A depth camera behind the front wall of a serving robot's drum watches the floor, looking 30° down. Its back, the datum, is centred 230 mm ahead of the drum's axis; the camera is 90 × 25 × 18 mm, with two M3 threads 45 mm apart in its back and a USB plug between them. The ABS drum has an inside radius of 257.5 mm and a window 100 mm wide and 40 mm high, centred 18 mm below the datum. Design what holds the camera there and keeps splashes entering the window out of the electrics behind; 120 a year.

The camera must be held at an angle to a curved wall and closed off behind, which one printed cup does. At 120 a year no mould is worth making. ABS lets it be cemented to the ABS drum.

- The cup's room is 102 × 30 mm, so the camera has 6 mm at each end and 2.5 mm above and below. Walls are 3 mm, the sloping floor 3.6 mm.
- Its open end is cut to the drum's inside, less 0.1 mm for cement. The back stays flat and serves as the printing face.
- The floor falls 12° more steeply than the camera looks, 42° in all. Water runs away from the camera, and the downward view gets more room.
- The floor meets the drum about 6 mm below the window's edge, so a little water can stay there, well below the camera.
- A 24 × 14 mm slot passes the USB plug between the two screw holes.

The model, in build123d:

```python
"""Camera seat. A cup behind the drum's front window: it tilts the floor camera, shuts the base off, and drains outward."""

import math
from build123d import *

def sin(degrees):
    return math.sin(math.radians(degrees))


def cos(degrees):
    return math.cos(math.radians(degrees))


def tan(degrees):
    return math.tan(math.radians(degrees))


DRUM_R = 262.5
WHITE_WALL = 5
RIM_Z = 358
GLUE = 0.1
FLOOR_CAMERA_AT = (230, 262)
FLOOR_TILT = 30
CAMERA_SEAT = (102, 30, 3, 12)
SENSOR_SCREW = 22.5
USB_HOLE = (24, 14)
CLEAR = {3: 3.4, 4: 4.5, 5: 5.5, 6: 6.6}
DRUM_IN = DRUM_R - WHITE_WALL
FLOOR_CAMERA = Plane((FLOOR_CAMERA_AT[0], 0, FLOOR_CAMERA_AT[1]), x_dir=(0, 1, 0), z_dir=(cos(FLOOR_TILT), 0, -sin(FLOOR_TILT)))  # its back: y up, z the way it looks


def grid(middle, x_pitch, y_pitch, x_count=2, y_count=2):
    return [(middle[0] + (i - (x_count - 1) / 2) * x_pitch, middle[1] + (j - (y_count - 1) / 2) * y_pitch) for i in range(x_count) for j in range(y_count)]


SENSOR_XY = grid((0, 0), 2 * SENSOR_SCREW, 0, 2, 1)


def inside_drum(place):
    """The room in the drum, less a film of cement, as a piece at that plane sees it."""
    with BuildPart() as room:
        Cylinder(DRUM_IN - GLUE, 2 * RIM_Z)
    return place.to_local_coords(room.part)


(width, height, wall, fall), reach = CAMERA_SEAT, 70
with BuildPart() as seat:
    for grow, mode in ((wall, Mode.ADD), (0, Mode.SUBTRACT)):
        with BuildSketch(Plane.YZ):
            Polygon((-height / 2 - grow, -grow), (height / 2 + grow, -grow), (height / 2 + grow, reach), (-height / 2 - grow - (reach + grow) * tan(fall), reach), align=None)
        extrude(amount=width / 2 + grow, both=True, mode=mode)
    add(inside_drum(FLOOR_CAMERA), mode=Mode.INTERSECT)
    chamfer(seat.faces().filter_by(GeomType.CYLINDER).edges(), 0.6)
    with BuildSketch():
        SlotOverall(*USB_HOLE)
        with Locations(SENSOR_XY):
            Circle(CLEAR[3] / 2)
    extrude(amount=-wall, mode=Mode.SUBTRACT)

result = seat.part
```
